The floor closes the underside of a wall-hung equipment cabinet and props its lower edge off the wall. Datum: middle of the frame in plan, heights from the floor's underside.

- Frame: M6 threads 265 mm either side, at 194.5 and 248.5 mm ahead and behind. Uprights start at height 38, their outer faces 299 mm out.
- Door: a 5 mm pivot pin drops in at height 38, 292 mm out and 303.5 mm ahead, on either side.
- Side covers, 463 mm long, hook down behind an edge at height 38; their hooks leave 10.4 mm from the outer face.
- Wall: 292 mm behind the datum; worst push 650 N.
- Cables: a 45 mm bundle enters 207.5 mm behind the datum. A cover plate closes the hole, with M4 screws 350 mm apart.
- Room air must enter; no opening may pass a 12.5 mm ball with the cover on.
- Dry indoor use; 3,000 a year.

Everything meets at height 38, so the floor is a tray with 38 mm skirts. It is 1.21 mm DC01, turret punched because 3,000 a year doesn't pay for a panel-sized die, then folded, welded at the corners and powder coated.

The front skirt turns in 25 mm, which brings sheet under both pivot positions; the holes are 5.4 mm. Side ledges 9.5 mm wide and 463 mm long leave the covers' hooks 0.9 mm of play.

The rear skirt ends 2.5 mm short of the wall. A pressed rib, 540 mm long and 2.5 mm high, fills that gap and takes the 650 N. It sits 14 mm up, close to the floor sheet, which carries the push forward in its own plane.

Air enters through 3 × 26 mm slots at 6 mm pitch: 68 in the floor, 75 in front and 78 in each side. The cable opening is 336.5 × 52.5 mm with 6 mm corners. Holes of 7 mm give the M6 screws room for weld error in the frame.

CAD program (FreeCAD, mm):

```python
"""Floor."""

import math

import FreeCAD as App
import Part
from FreeCAD import Vector

T = 1.21
BEND, SEAM, RELIEF = 2 * T, 0.3, 2
CLEAR, CLINCH = {4: 4.5, 5: 5.5, 6: 7}, {4: 5.4, 6: 8.7}  # holes for screws and for clinch nuts, by thread
WIDTH = 598
DEPTH = 600
FRAME_D, DOOR_ROOM, SKIRT = 573, 24, 38
SIDE = WIDTH / 2
END = FRAME_D / 2
FRONT = -END - DOOR_ROOM
REAR = FRONT + DEPTH
CENTRE = FRONT + DEPTH / 2
FRONT_LEDGE, SIDE_LEDGE = 25, 9.5
VENT_W, VENT_L, VENT_PITCH = 3, 26, 6
FRONT_VENTS, SIDE_VENTS, FLOOR_VENTS, FLOOR_VENT_Y = 75, 78, 68, FRONT + 110
TRAY_SCREW_X, TRAY_SCREW_Y = 265, (-248.5, -194.5, 194.5, 248.5)
ENTRY, ENTRY_R, ENTRY_Y = (336.5, 52.5), 6, REAR - 82
COVER_SCREWS = (-175, 175)
WALL_RIB, WALL_RIB_R, WALL_RIB_Z = (540, 5), 2, 14  # on the floor's rear skirt; it bears on the wall
PIVOT_IN, PIN_D, PIN_PLAY = 7, 5, 0.4
PIVOT_X, PIVOT_Y = SIDE - PIVOT_IN, FRONT + PIVOT_IN
PANEL_W = 463
WALL_PLAY = 2.5  # between the wall and the rear skirt; the rib fills it


def section(placement, z, across, up, length):
    """Folded sheet with its outer corner at height z: one leg runs inward, the other up, or down if negative."""
    s = 1 if up > 0 else -1

    def point(x, h):
        return Vector(x, -length / 2, z + s * h)

    def middle(radius):
        d = radius * math.sqrt(0.5)
        return point(-BEND + d, BEND - d)

    height = abs(up)
    edges = [
        Part.LineSegment(point(-across, 0), point(-BEND, 0)).toShape(),
        Part.Arc(point(-BEND, 0), middle(BEND), point(0, BEND)).toShape(),
        Part.LineSegment(point(0, BEND), point(0, height)).toShape(),
        Part.LineSegment(point(0, height), point(-T, height)).toShape(),
        Part.LineSegment(point(-T, height), point(-T, BEND)).toShape(),
        Part.Arc(point(-T, BEND), middle(BEND - T), point(-BEND, T)).toShape(),
        Part.LineSegment(point(-BEND, T), point(-across, T)).toShape(),
        Part.LineSegment(point(-across, T), point(-across, 0)).toShape(),
    ]
    solid = Part.Face(Part.Wire(edges)).extrude(Vector(0, length, 0))
    solid.Placement = placement
    return solid


def edge(x, y, angle):
    """The placement at an edge of a tray: x outward, z up its wall."""
    return App.Placement(Vector(x, y, 0), App.Rotation(Vector(0, 0, 1), angle))


def wall(placement, length, height, reach):
    """A wall folded up from a tray; its flat reaches on to close the corners."""
    flat = Part.makeBox(T, reach, height - BEND, Vector(-T, -reach / 2, BEND))
    flat.Placement = placement
    return section(placement, 0, 2 * BEND, height, length).fuse(flat)


def holes(points, d, z=0):
    """Cutters for holes through the sheet whose underside is at height z."""
    return [Part.makeCylinder(d / 2, T, Vector(x, y, z)) for x, y in points]


def rounded(box, axis, radius):
    """The box with its edges along the axis rounded."""
    edges = [e for e in box.Edges if abs(e.tangentAt(e.FirstParameter).dot(axis)) > 0.99]
    return box.makeFillet(radius, edges)


def rib(y, length, width, radius, height):
    """Solid of an embossed rib, rooted a sheet's thickness below y; the sizes are those of its flat top."""
    long, wide = length + 2 * height, width + 2 * height
    block = Part.makeBox(long, T + height, wide, Vector(-long / 2, y - T, WALL_RIB_Z - wide / 2))
    block = rounded(block, Vector(0, 1, 0), radius + height)
    top = max(block.Faces, key=lambda f: f.CenterOfMass.y)
    return block.makeChamfer(height, top.Edges)


def vents(centre, pitch, size, count):
    """Cutters for a row of vents, centred."""
    start = centre - size * 0.5 - pitch * ((count - 1) / 2)
    return [Part.makeBox(size.x, size.y, size.z, start + pitch * i) for i in range(count)]


across, along, inside = WIDTH - 2 * BEND, DEPTH - 2 * BEND, WIDTH - 2 * (T + SEAM)

# skirts and ledges
front, rear = edge(0, FRONT, -90), edge(0, REAR, 90)
floor = Part.makeBox(across, along, T, Vector(-across / 2, CENTRE - along / 2, 0))
parts = [
    wall(front, across, SKIRT - BEND, inside),
    section(front, SKIRT, FRONT_LEDGE, BEND - SKIRT, inside),
    wall(rear, across, SKIRT, inside),
]
for s, angle in ((1, 0), (-1, 180)):
    relief_w = PANEL_W + 2 * RELIEF
    relief = Part.makeBox(
        T, relief_w, BEND + T, Vector(s * (SIDE - T / 2) - T / 2, -relief_w / 2, SKIRT - BEND - T)
    )
    skirt = wall(edge(s * SIDE, CENTRE, angle), along, SKIRT, DEPTH).cut(relief)
    ledge = section(edge(s * SIDE, 0, angle), SKIRT, SIDE_LEDGE, BEND - SKIRT, PANEL_W)
    parts += [skirt, ledge]
for part in parts:
    floor = floor.fuse(part)
floor = floor.removeSplitter()

# screw and pivot holes, cable entry
entry = rounded(
    Part.makeBox(ENTRY[0], ENTRY[1], T, Vector(-ENTRY[0] / 2, ENTRY_Y - ENTRY[1] / 2, 0)),
    Vector(0, 0, 1),
    ENTRY_R,
)
cutters = holes([(s * TRAY_SCREW_X, y) for s in (1, -1) for y in TRAY_SCREW_Y], CLEAR[6])
cutters.append(entry)
cutters += holes([(PIVOT_X, PIVOT_Y), (-PIVOT_X, PIVOT_Y)], PIN_D + PIN_PLAY, SKIRT - T)
cutters += holes([(x, ENTRY_Y) for x in COVER_SCREWS], CLINCH[4])
floor = floor.cut(cutters)

# vents
floor = floor.cut(
    vents(Vector(0, FLOOR_VENT_Y, T / 2), Vector(VENT_PITCH, 0, 0), Vector(VENT_W, VENT_L, T), FLOOR_VENTS)
)
floor = floor.cut(
    vents(Vector(0, FRONT + T / 2, SKIRT / 2), Vector(VENT_PITCH, 0, 0), Vector(VENT_W, T, VENT_L), FRONT_VENTS)
)
for x in (-SIDE + T / 2, SIDE - T / 2):
    floor = floor.cut(
        vents(Vector(x, 0, SKIRT / 2), Vector(0, VENT_PITCH, 0), Vector(T, VENT_W, VENT_L), SIDE_VENTS)
    )

# wall rib, embossed in the rear skirt
outer, inner = [rib(y, *WALL_RIB, WALL_RIB_R, WALL_PLAY) for y in (REAR, REAR - T)]
floor = floor.fuse(outer).cut(inner)

result = floor.removeSplitter()
Part.show(result)
```
